An oil-filled electric motor drives a submersible's ducted propeller directly. This shaft joins rotor and propeller.

Datum: the forward face of the thrust bearing; forward is positive.

- Thrust bearing pair, 40 mm bore, -36 to 0. It takes thrust both ways.
- Face seal, 40 mm bore, -202 to -182. Aft of it is sea water.
- Propeller hub, 35 mm bore with a keyway for a 10 × 8 × 60 key, -297 to -207. It comes off aft.
- Rotor, 45 mm bore, 18 to 218, bonded on from the front.
- Ball bearing, 30 mm bore, 256 to 272.
- Resolver, 17 mm bore, 274 to 300, bonded.
- Torque 100 N m, 200 N m at peak; 700 rpm; thrust about 2 kN.
- Two a year.

Every neighbour slides on from one end or the other, so the diameters step down both ways from a 50 mm collar just ahead of the thrust bearing. The shaft is turned in one piece from 316 bar, because its tail runs in sea water.

Astern thrust goes from the collar into the bearing. Ahead thrust goes through a circlip behind it: 2,000 N on the groove's 150 mm² of shoulder is 13 MPa. Both bearing seats are 0.012 mm oversize, for a light press. The rotor, hub and resolver seats are 0.04 mm under, for bonding or sliding.

The 40 mm journal runs on under the seal to the propeller. There the shaft drops to 35 mm, with a closed-end keyway 5 mm deep, and ends in an M24 thread for the nut. The undercut before the thread carries no driving torque.

At 200 N m the hub seat sees 16 × 200,000 / (π × 35³) = 24 MPa, keyway not counted. Stiffness and standard bearings set the sizes, not strength.

The part in CadQuery (millimetres):

```python
"""Propeller shaft, with z forward. z = 0 is the motor's middle, 128 ahead of the thrust bearing's forward face."""

import cadquery as cq

CIRCLIP = (40, 37.5, 1.75)  # DIN 471: shaft, groove, thickness
BEARING_PRESS = 0.012
MOTOR_L = 280
STATOR_L = 220
ROTOR_BORE = 45
THRUST_BEARING = (40, 80, 36)
NOSE_BEARING = (30, 62, 16)
RESOLVER = (17, 52, 26)
SPIGOT = 12
SHOULDER_Z = MOTOR_L / 2 - SPIGOT
HUB_SPAN = (-425, -335)
HUB_BORE = 35
KEY = (10, 8, 60)
SHAFT_TAIL = -460


def turned(profile):
    return cq.Workplane("XZ").polyline(profile).close().revolve(360, (0, 0, 0), (0, 1, 0))


hub, journal, clip = HUB_BORE / 2 - 0.02, THRUST_BEARING[0] / 2, -SHOULDER_Z - THRUST_BEARING[2]
nose, end, tight = SHOULDER_Z + NOSE_BEARING[2] + 2, SHOULDER_Z + NOSE_BEARING[2] + RESOLVER[2] + 6, BEARING_PRESS / 2
shaft = turned([
    (0, SHAFT_TAIL), (10, SHAFT_TAIL), (12, SHAFT_TAIL + 2), (12, HUB_SPAN[0] + 2), (10, HUB_SPAN[0] + 2),
    (10, HUB_SPAN[0] + 9), (hub - 1, HUB_SPAN[0] + 9), (hub, HUB_SPAN[0] + 10),
    (hub, HUB_SPAN[1]), (journal - 1, HUB_SPAN[1]), (journal, HUB_SPAN[1] + 2), (journal, clip - 10),
    (journal + tight, clip - 5), (journal + tight, clip - 1.9),
    (CIRCLIP[1] / 2, clip - 1.9), (CIRCLIP[1] / 2, clip), (journal + tight, clip), (journal + tight, -SHOULDER_Z),
    (25, -SHOULDER_Z), (25, -STATOR_L / 2), (ROTOR_BORE / 2 - 0.02, -STATOR_L / 2),
    (ROTOR_BORE / 2 - 0.02, SHOULDER_Z - 2), (19, SHOULDER_Z), (NOSE_BEARING[0] / 2 + tight, SHOULDER_Z),
    (NOSE_BEARING[0] / 2 + tight, nose - 1), (NOSE_BEARING[0] / 2 - 1, nose), (RESOLVER[0] / 2 - 0.02, nose),
    (RESOLVER[0] / 2 - 0.02, end - 1), (RESOLVER[0] / 2 - 1, end), (0, end),
])
keyway = (
    cq.Workplane(cq.Plane(origin=(HUB_BORE / 2 - 5, 0, sum(HUB_SPAN) / 2), xDir=(0, 0, 1), normal=(1, 0, 0)))
    .slot2D(KEY[2], KEY[0])
    .extrude(KEY[1])
)

result = shaft.cut(keyway)
```
